In a robot's lift, two swinging arms have to move as one about a fixed 20 mm axle. Your part joins them at the axle.

Take the middle of the axle as zero. The frame's side plates have their inner faces at ±70 mm and hold the axle's ends. The arms are 15 mm steel plate and stand at 37 to 52 mm on each side. The floor plate lies 22 mm below the axle's centre. The robot has two such axles, and beside one of them an upright cross plate stands 20 mm from the axle's centre.

Flanged dry bushes are bought: 20 mm bore, 23 mm outside, 15 mm long under a 1.5 mm flange. Leave 0.5 mm of play at each side plate.

The arms together press with 7 kN. The load can sit 60 mm off the middle, and the arms must not lean sideways under it. They swing about 35° at each lift. 600 a year.

Leaning is the main worry, so the bushes go as far apart as the frame allows. The tube is 136 mm long; with a 1.5 mm flange and 0.5 mm of play at each end it fills the 140 mm gap. The bushes' centres are then 121 mm apart. With the load 60 mm off the middle, nearly all 7 kN lands on one bush: 7,000/(20 × 15) = 23 MPa.

The outside is 35 mm, which leaves 4.5 mm above the floor plate, 2.5 mm beside the cross plate and a 6 mm wall to weld the arms to. The arms stand about 16 mm inside the bushes' centres, so bending stays near 33 MPa.

It is plain S355 tube, faced to length. Both arms are welded on in a jig, and the 23 mm seats are reamed afterwards, since the weld heat would distort finished ones. The bore runs right through at one size and clears the axle by 1.5 mm between the bushes. Both ends have a 0.5 mm lead-in.

CAD program (OpenSCAD, mm):

```openscad
// Base tube, along z from one end face at z = 0; the middle of the axle is at z = 68.

$fn = 96;

LEAD_IN = 0.5;
SPINE_Y = 70;
BUSH_WALL = 1.5;
LINK_BUSH = [20, 23, 16.5, 30];
LINK_PLAY = 0.5;
TUBE_D = 35;
BASE_TUBE_LENGTH = 2 * (SPINE_Y - LINK_PLAY - BUSH_WALL);

outside = TUBE_D;
length = BASE_TUBE_LENGTH;
bore = LINK_BUSH[1];

// A tube that stands on z = 0, its bore chamfered at both ends.
module tube(outside, bore, length, lead_in) {
    rotate_extrude()
        polygon([
            [bore / 2 + lead_in, 0],
            [outside / 2, 0],
            [outside / 2, length],
            [bore / 2 + lead_in, length],
            [bore / 2, length - lead_in],
            [bore / 2, lead_in]
        ]);
}

tube(outside, bore, length, LEAD_IN);
```
